- Anchors an inflatable track cell. It lies inside the aluminium channel at the cell's foot, under the air bladder, and takes the bolts that hold the cell to the track's links.
- Four M8 × 20 bolts come from below, at ±65 along the track and ±150 across it. They pass a 5 mm link and the 4 mm channel floor first.
- The channel is 242 wide inside, its middle 13 along the track from the middle of the bolts. A valve hole, 26 in diameter, lies 300 to one side of the centre.
- The soft bladder rests on top, so nothing may stand up or cut it.
- The cell tips with up to 1.1 kN m along the track.
- Every gram is carried round by the track.
- Immersed in salt water. The bolts are stainless steel and go in with a sealing thread locker.
- 66 a year.

Bolts from below, with no way to hold a nut under the bladder, call for threads in the part. After 9 mm of link and channel, an M8 × 20 bolt has 11 left. I make the plate 12 thick, so the bolt doesn't come through to the bladder and has nearly 1.4 diameters of thread in 6061-T6.

If the four bolts alone resist tipping, each sees 1100 / (2 × 0.13) = 4.2 kN, or about 30 MPa of shear in the threads.

Only the ground round the bolts works, so the part is a frame: 170 × 330 outside, with a 130 × 270 window. The window saves 1.1 kg a piece, 75 kg over all 66. The end rungs are 30 wide with the threads along their middle; the side rails are 20.

Laser cutting suits such a flat shape at this number. Outer corners have 12 radii, to spare the bladder. Those round the frame only in plan, and the blown-up bladder also presses on the upper edges and the mouths of the threads, which could cut it if they were left sharp. So the upper edges, outside and round the window, have a radius of 2, and the threads a countersink 1 deep on top, which the bolts don't reach. Both are milled after the laser. It is anodised against salt, with the threads masked; there the thread locker keeps the water out from between stainless steel and bare aluminium.

CAD program (build123d, mm):

```python
"""Cell base."""

import functools
from build123d import *

BASE_L, BASE_W, BASE_T, BASE_RAIL, BASE_RUNG = 170, 330, 12, 20, 30
BASE_ROUND, BASE_SINK = 2, 1  # upper edges and mouths of the threads, on which the bladder presses
CELL_BOLT_X = 65
CELL_BOLT_Y = 150


def dots(points, d, plane=Plane.XY):
    """A sketch of equal circles."""
    with BuildSketch() as sketch:
        with Locations(*[tuple(p) for p in points]):
            Circle(d / 2)
    return plane * sketch.sketch


CELL_BOLTS = [(a * CELL_BOLT_X, b * CELL_BOLT_Y) for a in (-1, 1) for b in (-1, 1)]


@functools.cache
def make_cell_base():
    """A frame in the channel, under the bladder, that takes the cell's four bolts."""
    with BuildPart() as base:
        with BuildSketch():
            RectangleRounded(BASE_L, BASE_W, 12)
            RectangleRounded(BASE_L - 2 * BASE_RAIL, BASE_W - 2 * BASE_RUNG, 5, mode=Mode.SUBTRACT)
        extrude(amount=BASE_T)
        fillet(base.faces().sort_by(Axis.Z)[-1].edges(), BASE_ROUND)
        extrude(dots(CELL_BOLTS, 8), BASE_T, mode=Mode.SUBTRACT)
        with Locations(*[(*p, BASE_T - BASE_SINK) for p in CELL_BOLTS]):
            Cone(4, 4 + BASE_SINK, BASE_SINK, align=(Align.CENTER, Align.CENTER, Align.MIN), mode=Mode.SUBTRACT)
    return base.part


result = make_cell_base()
```
